Needed: the moving contact's arm for a 125 A DC switch, 400,000 a year. Datum: its pivot axis and mid-plane; "forward" is toward the fixed contact.

- Pivot: a 2 mm pin, 12 mm long, in a lever boss 8.6 mm wide.
- Contact tip: 8 mm wide, 5 mm high, 1.4 mm thick, brazed on 18 mm below the axis. Its face must lie 8.9 mm forward. Contact force is 9 N.
- Stop: a 5 mm round hub, centred 7 mm above and 3 mm forward, which the arm meets from the front when open.
- Spring: a 1.3 mm wire leg pushes the back forward, 7 mm below, 3.7 mm right.
- Supply: a copper braid is brazed to the back, 7.3 to 11.7 mm right of the middle and 5.6 to 13.4 mm below.
- Short-circuit release: a 2.2 mm rod passes through on the mid-plane, 7.6 to 9 mm below at the blade's middle as the arm swings: 8.8 mm and at 20° to it when open, 7.6 mm and at 12° when thrown back from closed. Its 4.4 mm head pulls the arm open.

Housing walls stand 12 mm either side. From 14 mm below the axis, fibre barriers stand 6.5 mm either side.

The arm is conductor and lever in one, so I stamp it from 2 mm ETP copper in a progressive die and silver plate it.

The blade is 12 mm wide: 24 mm², or 5.2 A/mm² at 125 A. Its front face lies 7.5 mm forward, which puts the 1.4 mm tip's face at 8.9. A tab out to 11.7 mm on the right takes the braid, level with the rod's slot, so the current reaches the tip without crossing the slot. The tab is the narrowest part of its way: 7.8 mm high, so 15.6 mm², or 8 A/mm². Over the 3.5 mm from the braid's middle to the blade that makes less than 0.1 W, so I accept it.

Two ears bend back with 1.6 mm inner radius and stand 9 mm apart over the 8.6 mm boss. Their 2.1 mm holes are reamed in line after bending. Above the blade a narrow tail, 5.4 mm wide, rises between the ears to 8 mm and rests on the stop hub.

The slot is 2.6 mm wide and 4.7 mm long: the rod can shift as the arm swings, but its head cannot pass. The spring's leg bears on the blade beside it.

CAD program (FreeCAD, mm):

```python
"""Contact arm. The origin is on the pivot axis in the mid-plane; x points forward, y up and z right."""

import FreeCAD as App
import Part
from FreeCAD import Vector

POLE = 27
SIDE = POLE / 2
ARM_T = 2
ARM_R = 1.6
ARM_W = 12
ARM_BACK = 5.5
EAR_R = 3.6
EAR_Z = 5.5
TAIL_W = 5.4
ARM_PATH = [(ARM_BACK + ARM_T / 2, y) for y in (8, -21.5)]
ARM_TAB, ARM_SLOT, ARM_SLOT_W, EAR_CORNER, EAR_HOLE = (-13.4, -5.6), (-9.6, -7.5), 2.6, 3, 2.1
BRAID_EDGE = 11.7


def plate(y0, y1, z0, z1):
    return Part.makeBox(ARM_T, y1 - y0, z1 - z0, Vector(ARM_BACK, y0, z0))


def bend(d):
    """The block inside the bent ear strip, out to a distance d from the strip's middle."""
    x = ARM_PATH[0][0] + d
    z = EAR_Z + d
    block = Part.makeBox(x + EAR_R, 2 * EAR_R, 2 * z, Vector(-EAR_R, -EAR_R, -z))
    edges = [e for e in block.Edges
             if e.CenterOfMass.x > x - 0.01 and abs(e.CenterOfMass.y) < 0.01]
    return block.makeFillet(ARM_R + ARM_T / 2 + d, edges)


ears = bend(ARM_T / 2).cut(bend(-ARM_T / 2))
corners = [e for e in ears.Edges
           if e.CenterOfMass.x < -EAR_R + 0.01 and abs(e.Length - ARM_T) < 0.01]
ears = ears.makeFillet(EAR_CORNER, corners)

arm = plate(ARM_PATH[1][1], ARM_TAB[1], -ARM_W / 2, ARM_W / 2)
tail = plate(ARM_TAB[1], ARM_PATH[0][1], -TAIL_W / 2, TAIL_W / 2)
tab = plate(*ARM_TAB, 0, BRAID_EDGE)  # tab for the braid
body = arm.multiFuse([tail, tab, ears]).removeSplitter()

hole = Part.makeCylinder(EAR_HOLE / 2, 2 * SIDE, Vector(0, 0, -SIDE))

# for the release's rod
y0, y1 = ARM_SLOT
r = ARM_SLOT_W / 2
slot = Part.Wire([
    Part.LineSegment(Vector(0, y0, -r), Vector(0, y1, -r)).toShape(),
    Part.Arc(Vector(0, y1, -r), Vector(0, y1 + r, 0), Vector(0, y1, r)).toShape(),
    Part.LineSegment(Vector(0, y1, r), Vector(0, y0, r)).toShape(),
    Part.Arc(Vector(0, y0, r), Vector(0, y0 - r, 0), Vector(0, y0, -r)).toShape(),
])
slot = Part.Face(slot).extrude(Vector(10, 0, 0))

result = body.cut(hole).cut(slot).removeSplitter()
Part.show(result)
```
